Seven of these move the air in a 500 mm backward-curved fan wheel at 1,250 rpm, about 8,000 m³/h at free flow, so 28,000 are needed a year. Each joins a flat backplate, free from 105 to 230 mm radius, to a shroud whose air face lies 128 mm in front of it from 209 to 244 mm radius and flares forward from there to a neck of 346 mm bore; both are 2 mm aluminium 5052. The convex side leads, the air runs from -20 to 60 °C and may be damp, and the whole wheel should stay near 3 kg.

The same 2 mm aluminium 5052 as the plates welds well to them and keeps a blade at 0.143 kg. With its centre of mass at 179 mm radius it still pulls outward with 0.143 × 131² × 0.179 = 440 N, so stiffness matters.

The blade is part of a cylinder of 205 mm radius with a leaning axis. Single curvature suits a simple press tool, and the lean fits the edges to the flow path. At the backplate the blade runs from radius 130 to 224 mm. At the shroud it starts at 185 mm, outside the neck, and ends at 243 mm.

The curve stiffens the blade from plate to plate. Against unbending along the chord, a panel is sunk 1.5 mm and two beads another 2.5 mm. Their 6 mm radii and open walls let the tool draw back. Both joining edges are trimmed to the line where they meet the plates, so the weld has little gap to fill.

The part in CadQuery (millimetres):

```python
"""Blade, in its own frame: the origin is on the cylinder's axis, x runs along the chord, y along that axis toward the backplate, z out through the convex face.

BLADE_PLACE sets it in the wheel, where z = 0 is the backplate's air side and the shroud lies toward -z.
"""

import math

import cadquery as cq

SHEET = 2
SHROUD_R, BACKPLATE_R, NECK_R, OUTLET = 250, 236, 175, 128
NECK_END, NECK_LENGTH = -183, 8
FLARE = ((60, 30), (30, 60))  # radius and angle of the two arcs from the neck outward
WHEEL_BORE = 166
BLADE_R = 205
BLADE_CENTRE = (20, -90)
BLADE_MIDDLE = -110
LEAN, LEAN_TOWARD, CHORD_TURN = 14.5, 13, 34
ROOT_X, TIP_X = (-102, -60, -20, 20, 60, 102), (-74, -50, -25, -5, 10, 22, 33, 43, 52)  # stations along the two seams
LEADING_EDGE = ((107, -65), (107, -100), (99, -135), (82, -163))
PANEL = ((-62, -166, 14), (10, -158, 200), (61, -164, 20), (91, -112, 70), (87, -45, 14), (0, -59, 300), (-83, -68, 14))
PANEL_DEPTH, BEAD_DEPTH, EMBOSS_R = 1.5, 2.5, 6
BEADS = (((-47, -137), (64, -129)), ((-58, -90), (72, -80)))


def polar(r, angle):
    return r * math.cos(math.radians(angle)), r * math.sin(math.radians(angle))


def level(z):
    return cq.Workplane("XY", origin=(0, 0, z))


def rounded(*corners):
    """A closed outline from corners (x, y, radius)."""
    points = [cq.Vector(x, y, 0) for x, y, _ in corners]
    face = cq.Face.makeFromWires(cq.Wire.makePolygon(points, close=True))
    for x, y, radius in corners:
        corner = min(face.Vertices(), key=lambda v: math.hypot(v.X - x, v.Y - y))
        face = face.fillet2D(radius, [corner])
    return face.outerWire()


def make_shroud():
    """The space behind the shroud's inner face, from the neck to the rim."""
    profile = cq.Workplane("XZ").moveTo(NECK_R - SHEET, NECK_END).line(0, NECK_LENGTH)
    heading = 0
    for radius, angle in FLARE:
        r0, z0 = polar(radius + SHEET, heading)
        r1, z1 = polar(radius + SHEET, heading + angle)
        profile = profile.tangentArcPoint((r0 - r1, z1 - z0))
        heading += angle
    return (
        profile.lineTo(SHROUD_R, -OUTLET)
        .lineTo(SHROUD_R, NECK_END)
        .close()
        .revolve(360, (0, 0, 0), (0, 1, 0))
    )


def make_backplate():
    return cq.Workplane("XY").circle(BACKPLATE_R).circle(WHEEL_BORE / 2).extrude(SHEET)


BLADE_PLACE = (
    cq.Location((*BLADE_CENTRE, 0))
    * cq.Location((0, 0, 0), (0, 0, 1), LEAN_TOWARD)
    * cq.Location((0, 0, 0), (0, 1, 0), -LEAN)
    * cq.Location((0, 0, 0), (0, 0, 1), CHORD_TURN)
    * cq.Location(cq.Plane.named("YZ"))
)


def on_blade(x, y, radius):
    return cq.Vector(x, y, math.sqrt(radius**2 - x**2))


def drum(radius):
    plane = cq.Plane((0, 10, 0), xDir=(0, 0, -1), normal=(0, -1, 0))
    return cq.Workplane(plane).cylinder(240, radius, centered=(True, True, False))


def seam(plate, stations, way, radii=(BLADE_R, BLADE_R - SHEET)):
    """Where the blade's cut edge meets a plate."""
    plate = plate.val().moved(BLADE_PLACE.inverse)

    def meets(x, r):
        start = on_blade(x, BLADE_MIDDLE, r)
        line = cq.Edge.makeLine(start, start + cq.Vector(0, way * 100, 0))
        return way * min(way * v.Y for v in line.intersect(plate).Vertices())

    return [(x, way * min(way * meets(x, r) for r in radii)) for x in stations]


def blade_outline():
    root, tip = seam(make_backplate(), ROOT_X, 1), seam(make_shroud(), TIP_X, -1)
    return (
        cq.Sketch()
        .spline(root)
        .spline([root[-1], *LEADING_EDGE, tip[-1]])
        .spline(tip)
        .segment(tip[0], root[0])
        .assemble()
    )


def blade_form(depth):
    """All that lies under the blade's convex face, or that much deeper."""
    floor, nose = BLADE_R - PANEL_DEPTH, EMBOSS_R + depth
    outline = rounded(*PANEL)
    if depth:
        outline = outline.offset2D(depth)[0]
    panel = (
        level(BLADE_R / 2)
        .add(outline.moved(cq.Location((0, 0, BLADE_R / 2))))
        .toPending()
        .extrude(BLADE_R)
        .cut(drum(floor - depth))
        .faces("<Z")
        .edges()
        .fillet(nose)
    )
    form = drum(BLADE_R - depth).cut(panel)
    for start, end in BEADS:
        middle = [(a + b) / 2 for a, b in zip(start, end)]
        path = cq.Edge.makeThreePointArc(*[on_blade(*p, floor - BEAD_DEPTH + EMBOSS_R) for p in (start, middle, end)])
        ends = [
            cq.Plane(
                path.positionAt(k),
                xDir=path.positionAt(k) - path.arcCenter(),
                normal=path.tangentAt(k) * (2 * k - 1),
            )
            for k in (0, 1)
        ]
        bead = cq.Workplane(ends[0]).circle(nose).sweep(path)
        for plane in ends:
            bead = bead.union(cq.Workplane(plane).sphere(nose, angle1=0, angle2=90))
        form = form.cut(bead)
    return form


def make_blade():
    return (
        level(BLADE_R / 2)
        .placeSketch(blade_outline())
        .extrude(BLADE_R)
        .intersect(blade_form(0))
        .cut(blade_form(SHEET))
    )


result = make_blade()
```
